Lift tries to pull a drone's propeller up off its seat, with 62 N at full thrust, and this part holds it down. The propeller's carbon laminate hub is 29 mm across and 6 mm thick. An 8 mm centring stud passes through it and stands 2.5 mm above its top face, and two M4 threads in the seat below lie 18 mm apart, one each side of the stud. The hub must not be crushed locally by the screws, which are tightened to about 1 kN each. It spins at up to 5,700 rpm in the wet; make 1,800 a year.

The thrust is small, 31 N a screw. What matters is how the screws' preload enters the laminate. Under a bare M4 button head, 1 kN on about 30 mm² would press with 34 MPa. A round plate 28 mm across spreads 2 kN over some 530 mm², under 4 MPa on average.

It is turned from 6061-T6 bar, 3 mm thick, so it is balanced by its shape. The 8.2 mm centre hole clears the stud, which ends 0.5 mm below the plate's top; the plate therefore always bears on the hub and never on the stud. Two 4.5 mm holes, 18 mm apart, pass the screws.

The plate stays just inside the hub's rim, and a 1 mm chamfer takes the sharp edge off the top, where hands go when propellers are changed.

The model, in build123d:

```python
"""Propeller clamp."""

from build123d import *

CUT = Mode.SUBTRACT
CLEAR = {3: 3.4, 4: 4.5}
LEAD_IN = 0.5
STUD_D = 8
PROP_CLAMP_D = 28
PROP_CLAMP_T = 3
PROP_SCREW_R = 9
ALONG = {"X": Rot(0, 90, 0), "-X": Rot(0, -90, 0), "Y": Rot(-90, 0, 0), "-Y": Rot(90, 0, 0), "Z": Rot(0, 0, 0), "-Z": Rot(180, 0, 0)}


def rod(d, start, end, axis="Z", mode=Mode.ADD):
    """A cylinder between two stations along an axis, at each current location."""
    with Locations(ALONG[axis] * Pos(0, 0, (start + end) / 2)):
        Cylinder(d / 2, abs(end - start), mode=mode)


def bore(d, start, end, axis="Z"):
    rod(d, start, end, axis, CUT)


with BuildPart() as clamp:
    rod(PROP_CLAMP_D, 0, PROP_CLAMP_T)
    chamfer(clamp.edges().group_by(Axis.Z)[-1], 2 * LEAD_IN)
    bore(STUD_D + 0.2, 0, PROP_CLAMP_T)
    with PolarLocations(PROP_SCREW_R, 2):
        bore(CLEAR[4], 0, PROP_CLAMP_T)

result = clamp.part
```
